The end float of a dividing head's spindle is set once at the bench and must then stay put. This part sets it, from the rear of the spindle. Distances run rearward from the frame's thrust wall.

- Spindle thread: M75 × 1.5.
- Thrust ring: bronze, 2 mm thick, 77 mm bore, 103 mm outside, lying against the wall.
- Index plate: fixed to the spindle, its near face at 9.5 mm. It has three arc slots on an 88 mm circle, 120° apart, each letting an M5 screw stand anywhere within 30°. The screws reach to 4.2 mm from the wall.
- Float to be set to 0.01 mm and locked at whatever angle results.
- Room: 104 mm diameter.
- Load: up to 200 N forward; heavy cuts are taken with the spindle clamped elsewhere.
- Oil, with some coolant.
- Yearly need: 600.

The float has to be right to 0.01 mm, which on a 1.5 mm pitch is 2.4° of turn. A nut that locked only at twelve fixed angles would move in steps of 1.5 / 12 = 0.125 mm, far too coarse.

So the nut has twelve M5 holes on the 88 mm circle, 30° apart, and each slot in the index plate spans 30°. Wherever the nut stops, a hole lies under every slot. Twelve divides by three, so all three screws find their holes at once.

It is turned from C45 steel, 100 mm across, which leaves 2 mm of room all round. The 7 mm thickness gives the screws 4.8 mm of thread and stays 0.5 mm short of the index plate. Between the M75 thread and the holes 4 mm of steel remains, and 3.5 mm outside them.

The holes are countersunk on the side toward the thrust ring, so no raised thread edge scores the bronze.

The part in CadQuery (millimetres):

```python
"""Spindle nut. Z runs forward from its rear face, which lies 9 mm behind the thrust wall."""

import cadquery as cq

NUT_M = 75
NUT_T = 7
NUT_D = 100
NUT_PCD = 88
NUT_HOLES = 12
SCREW_M = 5


def ring(outer, inner, length, edge=0.5):
    return (
        cq.Workplane("XY")
        .circle(outer / 2)
        .circle(inner / 2)
        .extrude(length)
        .faces("|Z")
        .edges()
        .chamfer(edge)
    )


nut = (
    ring(NUT_D, NUT_M, NUT_T)
    .faces(">Z")
    .workplane(origin=(0, 0, NUT_T))
    .polarArray(NUT_PCD / 2, 0, 360, NUT_HOLES)  # tapped; countersunk toward the thrust ring
    .cskHole(SCREW_M, SCREW_M + 1, 90)
)

result = nut
```
